A toy rover's drill points forward, while its gears turn on axes across the body. One gear must carry the motion round that corner. Distances along its axis are from the drill's axis.
- Input: a 40-tooth gear, module 0.5, profile shift −0.3, on a parallel axis 15.3 mm away; its teeth lie from 5.7 to 7.3 mm.
- Output: a 12-tooth pinion, module 0.5, profile shift +0.3, on the drill's axis, which crosses this gear's axis at a right angle. The pinion's teeth lie 4.3 to 7.1 mm from this gear's axis.
- The drill should make about three turns per turn of the input gear.
- It turns on a fixed 1.5 mm steel pin, between two bosses of the body at −0.1 and 7.7 mm.
- About 50 rpm; 11 mN m if the drill is blocked.
- Needed: 100,000 a year, running with a little grease.

Two sets of teeth, one on the rim and one on the face, make a single acetal moulding. It slides well on steel and needs no joint between the two.

On the rim, 22 teeth with a shift of −0.1 suit the 15.3 mm centres. On the face, a crown of 20 teeth makes the drill turn 40/22 x 20/12 = 3.0 times. The crown's teeth lie 4.9 to 5.9 mm from the axis, inside the pinion's length, and stand on a disc 3.8 mm from the drill's axis, which leaves 0.1 mm over the pinion's tips.

A 3.5 mm hub runs on past the crown, so the gear is 7.6 mm long and fills the gap between the bosses but for 0.2 mm. That keeps the crown in mesh and the gear square on its pin, with a bore of 1.65 mm. Blocked, a tooth carries 11 / 5.5 = 2 N, so I core the thick middle behind the rim teeth.

The model, in CadQuery:

```python
"""Take-off gear.

z = 0 is the face that the crown's teeth stand on; +z points to the drill's axis, which lies at z = TAKE_OFF_X.
"""

from math import acos, cos, degrees, pi, radians, sin, tan
import cadquery as cq

WALL = 1.2
DRAFT = 0.6  # degrees; faces up to 3 mm deep and the pin's bore go without
SLOPE = tan(radians(DRAFT))
DIMPLE_D, DIMPLE_DEEP = 1.6, 0.4  # sinks a gate's stub, 0.3 at most, under the face
INNER_MODULE, INNER_THIN, SHIFT, TAKE_OFF_SHIFT = 0.5, 0.05, 0.3, -0.1
TAKE_OFF_TEETH, DRILL_CROWN_TEETH, DRILL_PINION_TEETH = 22, 20, 12
SPUR_FACE, SPUR_STEP, FIRST_SPUR_X = 1.6, 2.4, 0.9
GEAR_HUB_D = 3.5
CROWN_TOOTH = (1.05, 0.25, 1.05)  # wide at the root, wide at the tip, high
CROWN_FACE = 1.0
PIN_BORE = 1.65
HUB_GATE_R = 1.3
DOWN = (0, 0, -1)


def polar(radius, angle):
    return radius * cos(radians(angle)), radius * sin(radians(angle))


def crown_root(pinion_teeth):
    """From a pinion's axis to the face that the crown's teeth stand on."""
    return INNER_MODULE * (pinion_teeth / 2 + SHIFT + 1.25)


OUTPUT_X = FIRST_SPUR_X + 2 * SPUR_STEP
TAKE_OFF_X = crown_root(DRILL_PINION_TEETH)
TAKE_OFF_L = OUTPUT_X + SPUR_FACE + 0.3 - TAKE_OFF_X


def bore(z, d, depth, lead=0.15):
    """A running or locating hole, down from height z."""
    r = d / 2
    return (
        cq.Workplane("XZ")
        .polyline([(0, z), (r + lead, z), (r, z - lead), (r, z - depth), (0, z - depth)])
        .close()
        .revolve(360, (0, 0), (0, 1))
    )


def dimple(at, way):
    """A gate lies in its floor."""
    return cq.Workplane(
        obj=cq.Solid.makeCone(
            DIMPLE_D / 2, DIMPLE_D / 2 - DIMPLE_DEEP / 2, DIMPLE_DEEP, cq.Vector(*at), cq.Vector(*way)
        )
    )


def teeth(z, module, count, thin, shift=0):
    """Outline of a 20 degree involute gear at height z; one tooth points along +x."""
    pitch, pressure = module * count / 2, radians(20)
    base, tip, root = pitch * cos(pressure), pitch + module * (1 + shift), pitch - module * (1.25 - shift)
    thick = module * (pi / 2 + 2 * shift * tan(pressure)) - thin

    def half(r):
        roll = acos(min(base / r, 1))
        return degrees(thick / (2 * pitch) + tan(pressure) - pressure - tan(roll) + roll)

    low = max(base, root)
    middle = (low + tip) / 2
    sketch = cq.Workplane("XY", origin=(0, 0, z)).moveTo(*polar(root, -half(low)))
    for a in [360 * k / count for k in range(count)]:
        if low > root:
            sketch = sketch.lineTo(*polar(low, a - half(low)))
        sketch = (
            sketch.threePointArc(polar(middle, a - half(middle)), polar(tip, a - half(tip)))
            .threePointArc(polar(tip, a), polar(tip, a + half(tip)))
            .threePointArc(polar(middle, a + half(middle)), polar(low, a + half(low)))
        )
        if low > root:
            sketch = sketch.lineTo(*polar(root, a + half(low)))
        sketch = sketch.threePointArc(polar(root, a + 180 / count), polar(root, a + 360 / count - half(low)))
    return sketch.close()


def crown(count):
    """A disc under z = 0 with a ring of face teeth on it."""
    root, tip, high = CROWN_TOOTH
    radius = INNER_MODULE * count / 2
    tooth = (
        cq.Workplane("YZ")
        .polyline([(-root / 2, 0), (root / 2, 0), (tip / 2, high), (-tip / 2, high)])
        .close()
        .extrude(CROWN_FACE)
        .val()
    )
    ring = cq.Workplane("XY").polarArray(radius - 0.1, 0, 360, count).eachpoint(lambda loc: tooth.moved(loc))
    return cq.Workplane("XY").circle(radius + CROWN_FACE).extrude(-WALL).union(ring)


spur = teeth(-WALL, INNER_MODULE, TAKE_OFF_TEETH, INNER_THIN, TAKE_OFF_SHIFT).extrude(WALL - TAKE_OFF_L)
hub = cq.Workplane(obj=cq.Solid.makeCone(GEAR_HUB_D / 2 + TAKE_OFF_X * SLOPE, GEAR_HUB_D / 2, TAKE_OFF_X))
core = (
    cq.Workplane("XY", origin=(0, 0, -TAKE_OFF_L))
    .circle(3.8)
    .circle(GEAR_HUB_D / 2 + 0.2)
    .extrude(TAKE_OFF_L - WALL)
)

gear = (
    crown(DRILL_CROWN_TEETH)
    .union(spur)
    .union(hub)
    .cut(core)  # cored
    .cut(bore(TAKE_OFF_X, PIN_BORE, TAKE_OFF_X + TAKE_OFF_L))
    .cut(dimple((HUB_GATE_R, 0, TAKE_OFF_X), DOWN))
)

result = gear
```
